The nest of a plate shaker, circling at 3.2 g. Heights are from its underside, positions from its centre.

- Holds microplates of 127.76 × 85.48 mm (±0.5), up to 250 g, loaded from above.
- Also holds a silicone block of the same footprint, 13.5 mm high, whose long sides lean out to 86.2 mm at the top; press on these lightly.
- Carries four steel leaf springs, 0.3 mm thick and 14 mm wide, at the left wall (y ±25) and front wall (x ±40). Each foot has two 1.7 mm holes, 7 mm apart and 4.5 mm inward from the wall's inner face. They push plates right and back with 4 N each.
- Sits on four rubber grommets, 5 mm bore, at (±34, ±18), tops at −0.7 mm. It comes off by hand for washing.
- Around the 84 × 54 mm platform (14 mm corners) it must shed drips to below −5 mm. In the middle a fixed turret, 47 mm across at the top, rises to −5 mm, and the nest circles it at 2 mm radius. All other fixed parts start at −7 mm.
- 3,000 yearly.

I mould it in PC-ABS, which is tough enough for flexing tabs and can be heat-staked over the springs.

The nest is 128.4 × 86.2 mm, so the largest plate has 0.14 mm to spare in length and 0.02 mm between the tabs' feet. Its walls flare by 5°, and eight lips with 1.1 mm lead-ins guide the plate down. The springs stand in pockets under the left and front lips. Windows in the floor let the mould form those pockets without slides. Each spring's foot lies in a 0.8 mm recess on two studs.

Front and back have a 41.6 mm wide tab, 86 mm apart at the foot and leaning in by 0.15 mm, which presses the block. The tabs hinge where the floor is thinned to 1.2 mm. A 20 mm gap in the right wall admits a finger.

Below, four 5.4 mm pegs grip the 5 mm grommets. A skirt 6 mm deep passes the platform with 0.5 mm of play and ends 1 mm above the fixed parts under it. It circles the turret with over 1.5 mm to spare.

The part in FreeCAD (millimetres):

```python
"""Tray."""

import math

import FreeCAD as App
import Part
from FreeCAD import Vector

DRAFT, SHUT_OFF = 0.6, 3
CARRIER_Z = 52
CARRIER_T = 8
STANDOFF_L = 10
PLATFORM_Z, PLATFORM_L, PLATFORM_W, PLATFORM_R, PLATFORM_T = CARRIER_Z + CARRIER_T + STANDOFF_L, 84, 54, 14, 1.5
PEGS = [(x, y) for x in (-34, 34) for y in (-18, 18)]
GROMMET_BORE = 5
GROMMET_FLANGE = 1.8
TRAY_Z, TRAY_H, FLOOR = 74, 16, 2
NEST_L, NEST_W, FLARE = 128.4, 86.2, 5  # SBS nest, whose walls open upward
RIM, BACK_WALL = 2.9, 1.2
TRAY_L, TRAY_W = NEST_L + 2 * RIM, NEST_W + 2 * RIM
LIP_X, LIP_Y, LIP_W, LIP_Z, LEAD_IN, FLOOR_SLOT = 40, 25, 14, 14, 1.1, 1.4
LIPS = [App.Placement(Vector(), App.Rotation(Vector(0, 0, 1), turn))
        * App.Placement(Vector(side * along, across / 2, 0), App.Rotation())
        for turn, along, across in ((90, LIP_Y, NEST_L), (180, LIP_X, NEST_W), (270, LIP_Y, NEST_L), (0, LIP_X, NEST_W)) for side in (-1, 1)]
POCKET, POCKET_TOP = RIM - BACK_WALL - 0.15, 12.9  # the room under a lip; its roof slopes, so that a rising flange slides off
TAB_W, TAB_SLOT, TAB_ROOT, RIBS, RIB_PITCH = 41.6, 2.2, 37, 10, 3.7
TAB_Y, TAB_LEAN, TAB_NECK = 43, 0.15, 44.7  # SBS nest, 86 between sprung faces
TONGUE_L, TONGUE_T = 9, 1.2  # the floor is thinned from below where a tab hinges
GAP_W, GAP_DEPTH = 20, 8
PEG_D, PEG_SEAT = GROMMET_BORE + 0.4, TRAY_Z - PLATFORM_Z - PLATFORM_T - GROMMET_FLANGE
SKIRT_H, SKIRT_T, SKIRT_PLAY = 6, 1.4, 0.5  # reaches below the top of the fixed turret, which is at z = -5
SPRINGS = LIPS[:4]
STRIP = 0.3
RECESS = FLOOR - TONGUE_T  # sinks a spring's foot and the heads of its studs into the floor
SPRING_FOOT = 8
STUDS = [(-3.5, -4.5), (3.5, -4.5)]
STUD_D = 1.5
STUD_HEAD = 3.2


def prism(points, width):
    """A (y, z) profile, extruded along x and centred on x = 0."""
    corners = [Vector(-width / 2, y, z) for y, z in points]
    return Part.Face(Part.makePolygon(corners + corners[:1])).extrude(Vector(width, 0, 0))


def frustum(length, width, top_length, top_width, height):
    """A block from one centred rectangle up to another."""
    wires = []
    for x, y, z in ((length / 2, width / 2, 0), (top_length / 2, top_width / 2, height)):
        wires.append(Part.makePolygon([Vector(-x, -y, z), Vector(x, -y, z), Vector(x, y, z), Vector(-x, y, z), Vector(-x, -y, z)]))
    return Part.makeLoft(wires, True, True)


def drafted_block(length, width, height, taper):
    """A centred block with sharp corners, whose walls lean in by the taper."""
    inset = height * math.tan(math.radians(taper))
    return frustum(length, width, length - 2 * inset, width - 2 * inset, height)


def rounded_block(length, width, radius, height, taper):
    """A centred block with conical corners, whose walls lean in by the taper."""
    inset = height * math.tan(math.radians(taper))
    x, y = length - 2 * radius, width - 2 * radius  # between the corners' axes
    parts = [frustum(x, width, x, width - 2 * inset, height)]
    for turn, i, j in ((0, 1, 1), (90, -1, 1), (180, -1, -1), (270, 1, -1)):
        corner = Part.makeCone(radius, radius - inset, height, Vector(), Vector(0, 0, 1), 90)
        corner.rotate(Vector(), Vector(0, 0, 1), turn)
        corner.translate(Vector(i * x / 2, j * y / 2, 0))
        parts.append(corner)
    return frustum(length, y, length - 2 * inset, y, height).multiFuse(parts).removeSplitter()


def drafted_slot(length, width, height, taper):
    """A centred slot along y, whose walls lean in by the taper."""
    inset = height * math.tan(math.radians(taper))
    y = length - width
    ends = []
    for turn, side in ((0, 1), (180, -1)):
        end = Part.makeCone(width / 2, width / 2 - inset, height, Vector(), Vector(0, 0, 1), 180)
        end.rotate(Vector(), Vector(0, 0, 1), turn)
        end.translate(Vector(0, side * y / 2, 0))
        ends.append(end)
    return frustum(width, y, width - 2 * inset, y, height).multiFuse(ends).removeSplitter()


def tray_windows():
    """The rooms under the lips, open through the floor, and the recesses under the tabs' hinges and for the springs' feet."""
    window = prism([(-FLOOR_SLOT, 0), (RIM - BACK_WALL, 0), (POCKET, POCKET_TOP), (0, LIP_Z)], 2 * LIP_W)
    window = window.common(drafted_block(LIP_W + 3.5, 10, TRAY_H, SHUT_OFF))
    windows = [window.transformed(place.toMatrix()) for place in LIPS]
    hinge = drafted_block(TAB_W + TAB_SLOT, TONGUE_L, RECESS, 55)
    windows += [hinge.translated(Vector(0, side * (TAB_Y - TONGUE_L / 2), 0)) for side in (-1, 1)]
    foot = drafted_block(LIP_W + 3, SPRING_FOOT + 2.5, RECESS, 55)
    foot.translate(Vector(0, 1 - (SPRING_FOOT + 2.5) / 2, 0))
    windows += [foot.transformed(place.toMatrix()) for place in SPRINGS]
    return windows[0].multiFuse(windows[1:]).removeSplitter()


def platform_block(margin, taper):
    """The platform's outline with a margin, reaching down from z = 0 by the skirt's height."""
    block = rounded_block(PLATFORM_L + 2 * margin, PLATFORM_W + 2 * margin, PLATFORM_R + margin, SKIRT_H, taper)
    return block.rotated(Vector(), Vector(1, 0, 0), 180)


staked = True

outer = TRAY_W / 2 - 0.3
# spring tab with a neck and a flared lead-in
tab = prism([(TAB_Y, FLOOR), (TAB_Y, 0), (outer - 0.2, 0), (outer - 0.2, 11), (TAB_NECK, 12.5), (TAB_NECK, 13.5),
             (outer + 0.1, 15), (outer + 0.1, TRAY_H), (NEST_W / 2 + LEAD_IN, TRAY_H), (TAB_Y - TAB_LEAN, 13)], TAB_W)
rib = prism([(outer - 0.4, 0), (outer + 0.5, 0), (outer + 0.5, 9.5), (outer - 0.4, 11)], RIB_PITCH - 1)
tab = tab.multiFuse([rib.translated(Vector((i - (RIBS - 1) / 2) * RIB_PITCH, 0, 0)) for i in range(RIBS)]).removeSplitter()

lip = prism([(0, LIP_Z), (POCKET, POCKET_TOP), (POCKET, TRAY_H), (LEAD_IN, TRAY_H)], LIP_W)

# heat-staked over a spring's foot
end = STUD_HEAD if staked else STUD_D
head_h = (RECESS - STRIP) * (STUD_HEAD / end) ** 2
stud = Part.makeCylinder(STUD_D / 2, STRIP, Vector(0, 0, RECESS - STRIP))
stud = stud.fuse(Part.makeCylinder(end / 2, head_h, Vector(0, 0, RECESS - STRIP - head_h))).removeSplitter()

# squeezes its grommet against the platform's hole
profile = [Vector(x, 0, z) for x, z in (
    (1.1, 0), (1.2, -SKIRT_H), (2.1, -SKIRT_H), (PEG_D / 2 - 0.04, 1 - SKIRT_H), (PEG_D / 2, -PEG_SEAT),
    (4.5, -PEG_SEAT), (5.5, 0))]
peg = Part.Face(Part.makePolygon(profile + profile[:1])).revolve(Vector(), Vector(0, 0, 1), 360)

tray = rounded_block(TRAY_L, TRAY_W, 1.2, TRAY_H, DRAFT)
tray = tray.cut(rounded_block(NEST_L, NEST_W, 0.5, TRAY_H, -FLARE).translated(Vector(0, 0, FLOOR)))
tray = tray.multiFuse([lip.transformed(place.toMatrix()) for place in LIPS]).removeSplitter()
tray = tray.cut(tray_windows())
tray = tray.multiFuse([stud.transformed((place * App.Placement(Vector(x, y, 0), App.Rotation())).toMatrix())
                       for place in SPRINGS for x, y in STUDS]).removeSplitter()

for side in (-1, 1):
    room = Part.makeBox(TAB_W + TAB_SLOT, 5, TRAY_H, Vector(-(TAB_W + TAB_SLOT) / 2, side * (NEST_W + 5) / 2 - 2.5, 0))
    tray = tray.cut(room)
tray = tray.multiFuse([tab, tab.rotated(Vector(), Vector(0, 0, 1), 180)]).removeSplitter()

slot = drafted_slot(12, TAB_SLOT, TRAY_H, -DRAFT)
for x in (-1, 1):
    for y in (-1, 1):
        tray = tray.cut(slot.translated(Vector(x * (TAB_W + TAB_SLOT) / 2, y * (TAB_ROOT + 4.5), 0)))
# finger gap
tray = tray.cut(rounded_block(2 * GAP_DEPTH, GAP_W, 1.5, TRAY_H, -DRAFT).translated(Vector(TRAY_L / 2, 0, 0)))

skirt = platform_block(SKIRT_PLAY + SKIRT_T, 1).cut(platform_block(SKIRT_PLAY, -1))
tray = tray.multiFuse([skirt] + [peg.translated(Vector(x, y, 0)) for x, y in PEGS]).removeSplitter()

result = tray
Part.show(result)
```
